This part closes the blind end of the hydraulic cylinder that swings a leg of a seabed drilling rig. It is welded to the barrel, a steel tube of 125 mm outside and 100 mm bore, sawn square. An oil port of 6 mm enters the bore 22 mm from the barrel's end and must stay open. On the other side a steel eye is welded on centrally, with a foot of 80 by 84 mm. Oil at 210 bar pushes with 165 kN, and at the end of the stroke the joint with the barrel takes that force in full. Twenty a year, for use in seawater.

The joint with the barrel sets the shape. A 6 mm spigot, 0.2 mm smaller than the bore, centres the cap and ends well short of the port, whose near edge is at 19 mm. An 8 mm bevel round the rim makes room for the weld, which must fill it. The spigot does not seal, so oil gets between the faces as far as the weld's root, at 109 mm, and pushes with 196 kN. On a ring of 2,940 mm² that is 67 MPa at the end of the stroke, and 100 MPa at a proof pressure of 1.5 times, where S355 in bar this thick yields at 295 MPa. The rest is for bending, as the barrel's wall, whose middle lies 2.25 mm inside the weld's, pulls the root open besides. With a 3 mm bevel the root would lie at 119 mm and that offset would be 4.75 mm; 234 kN on 1,150 mm² would make 203 MPa, and 305 MPa at proof pressure.

The disc is 30 mm thick. Taken as a plate supported at the weld's root, it sees 1.24 x 21 x (54.5/30)² = 86 MPa.

On the eye's side a 4 mm chamfer leaves a flat 117 mm wide, just enough for the foot's diagonal of 116 mm. All of it is round, so it is turned from S355 bar, which welds readily to both neighbours.

The part in FreeCAD (millimetres):

```python
"""Cylinder cap. z = 0 is the face toward the eye; the barrel's end lies on z = 30, with the spigot beyond it."""

import FreeCAD as App
import Part
from FreeCAD import Vector

RAM_D = 125
RAM_BORE = 100
RAM_CAP_L = 30


def half_section(*corners):
    """Half the section of a turned piece, from corners (r, z) or (r, z, chamfer)."""
    points = []
    for before, corner, after in zip(corners[-1:] + corners[:-1], corners, corners[1:] + corners[:1]):
        here = Vector(corner[0], 0, corner[1])
        if len(corner) == 3:
            for c in (before, after):
                toward = Vector(c[0], 0, c[1]) - here
                toward.normalize()
                points.append(here + toward * corner[2])
        else:
            points.append(here)
    return Part.Face(Part.makePolygon(points + points[:1]))


r, spigot = RAM_D / 2, RAM_BORE / 2 - 0.1
section = half_section((0, 0), (r, 0, 4), (r, RAM_CAP_L, 8), (spigot, RAM_CAP_L), (spigot, RAM_CAP_L + 6, 1), (0, RAM_CAP_L + 6))  # the barrel's weld fills the 8 mm bevel
cap = section.revolve(Vector(0, 0, 0), Vector(0, 0, 1), 360)

result = cap
Part.show(result)
```
